A deck opening on an unmanned boat must be shut against green water, and opened in port by one person without lifting gear.

- The opening is 740 mm square, with corners of 80 mm radius.
- Round it stands a flat rim 40 mm wide and 15 mm high above the deck, with twelve M8 threads: on each side at 0 and ±290 mm from the middle, 396 mm out from the centre of the opening.
- A soft seal, 8 mm wide and 4 mm thick, lies along the rim's inner edge. A 3 mm spacer ring covers the rest of the rim.
- Water load is 5 kPa over the whole area.
- Spray, sun and salt.

Each boat has four such openings, and four boats are built a year: 16 pieces.

A flat plate is enough. With its edges held, 5 mm of 5052-H32 sees 0.31 x 0.005 x (740/5)² = 34 MPa under the water load. It sags between 2 and 8 mm in the middle, depending on how firmly the screws hold the edge. It weighs about 10 kg, which one person can lift.

The lid is 870 mm square, so it overhangs the rim by 25 mm all round. Fingers get under that edge, which lies 15 + 3 = 18 mm above the deck, to break the seal and lift.

Twelve 9 mm holes leave 0.5 mm round each M8 screw. Tightened down, the lid stops on the spacer, which squeezes the seal by a quarter and no more.

It is laser cut in one pass and painted. A folded rim would stiffen it, but would need bends and corner welds that this load doesn't ask for.

CAD program (build123d, mm):

```python
"""Hatch lid."""

from build123d import *

HATCH = 740
HATCH_R = 80
HATCH_RIM = 40
LID_T = 5
HATCH_BOLT_OUT = 26
LID_GRIP = 25
CUT = Mode.SUBTRACT
SIDES = (-1, 1)  # either way from the middle


def hatch_bolts():
    inset, edge = HATCH / 2 - HATCH_R, HATCH / 2 + HATCH_BOLT_OUT
    return [point for k in (-inset, 0, inset) for side in SIDES for point in ((k, side * edge), (side * edge, k))]


opening = (HATCH, HATCH)
r = HATCH_R
start = None
end = HATCH_RIM + LID_GRIP
thick = LID_T
holes = hatch_bolts()
hole_d = 9

with BuildPart() as part:
    with BuildSketch():
        RectangleRounded(opening[0] + 2 * end, opening[1] + 2 * end, r + end)
        if start is not None:
            RectangleRounded(opening[0] + 2 * start, opening[1] + 2 * start, r + start, mode=CUT)
        if holes:
            with Locations(*holes):
                Circle(hole_d / 2, mode=CUT)
    extrude(amount=thick)

result = part.part
```
